Four motor wires, each 1.5 mm across and 2.2 mm apart in a row, pass through a window in an aluminium frame, and a grommet must protect and seal them there. The window is 10 x 3.2 mm with 1.3 mm corners. It lies in a flat side 19.5 mm from the motor axis, centred 5.8 mm off the axis and 6.2 mm ahead of the frame's rear seam. Behind it is a round bore of 36.4 mm, so the wall is 1.3 mm thick at one end of the window and nearly 5 mm at the other. The next housing's spigot fills the first 1.5 mm of that bore from the seam. The windings' connection board, 35.5 mm across and 0.8 mm thick, stands in the bore from 7.2 mm ahead of the seam, so its rim lies behind the window's front edge. The frame reaches about 113 °C. The wires are anchored elsewhere. 20,000 motors a year use one each.

A plain grommet with a groove needs an even wall, and this one grows almost fourfold across the window. So the inner end of the plug is cut to the curve of the bore and stands only 0.3 mm into it. As drawn, that leaves 0.15 mm to the rim of the connection board.

The plug is 10.4 x 3.6 mm, squeezed by 0.2 mm on each side. A lip 0.9 mm thick follows the bore and hooks 0.9 mm behind the window's rear edge. One edge is enough to keep it in, and the grommet can still be tipped in from outside. The lip ends 2.2 mm clear of the spigot.

Outside, a 12 x 4.4 mm head covers the window's edge and carries the wires 2.6 mm out, with a shallow waist round it. The four holes are 1.3 mm, so they grip the wires.

HNBR is chosen for the 113 °C; it is good for 140.

The model, in CadQuery:

```python
"""Motor grommet. Its plug follows the frame's bore, and a lip catches behind the window's rear edge.
The origin is the window's middle on the frame's flat side; x points outward and z to the motor's front."""

import cadquery as cq

BODY_HALF = 19.5
REAR_BORE = 36.4
WINDOW_Y = -5.8
WINDOW_W = 10
WINDOW_H = 3.2
WINDOW_R = 1.3
SQUEEZE, WIRE_GRIP = 0.2, 0.2  # rubber is drawn this much over its window on each side, and its holes this much under their wires
GROMMET_W, GROMMET_H, GROMMET_OUT, WIRE_PITCH = 12, 4.4, 2.6, 2.2
MOTOR_WIRE_D = 1.5

axis, bore, lip = (-BODY_HALF, -WINDOW_Y), REAR_BORE / 2, 0.9
grommet = (
    cq.Workplane("YZ")
    .rect(WINDOW_W + 2 * SQUEEZE, WINDOW_H + 2 * SQUEEZE)
    .extrude(-BODY_HALF / 3)
    .edges("|X")
    .fillet(WINDOW_R + SQUEEZE)
    .cut(cq.Workplane("XY").center(*axis).circle(bore - 0.3).extrude(WINDOW_W / 2, both=True))
)
catch = (
    cq.Workplane("XY")
    .center(*axis)
    .circle(bore)
    .circle(bore - lip)
    .extrude(-WINDOW_H / 2 - lip)
    .intersect(cq.Workplane("XY").box(BODY_HALF, 4 * WIRE_PITCH + 0.4, WINDOW_W))
)
grommet = grommet.union(catch)
for start, length, inset in ((0, 0.8, 0), (0.8, GROMMET_OUT - 1.6, 0.6), (GROMMET_OUT - 0.8, 0.8, 0)):
    grommet = grommet.union(
        cq.Workplane("YZ")
        .workplane(offset=start)
        .rect(GROMMET_W - inset, GROMMET_H - inset)
        .extrude(length)
        .edges("|X")
        .fillet(0.4)
    )
wires = (
    cq.Workplane("YZ")
    .rarray(WIRE_PITCH, 1, 4, 1)
    .circle((MOTOR_WIRE_D - WIRE_GRIP) / 2)
    .extrude(BODY_HALF, both=True)
)

result = grommet.cut(wires)
```
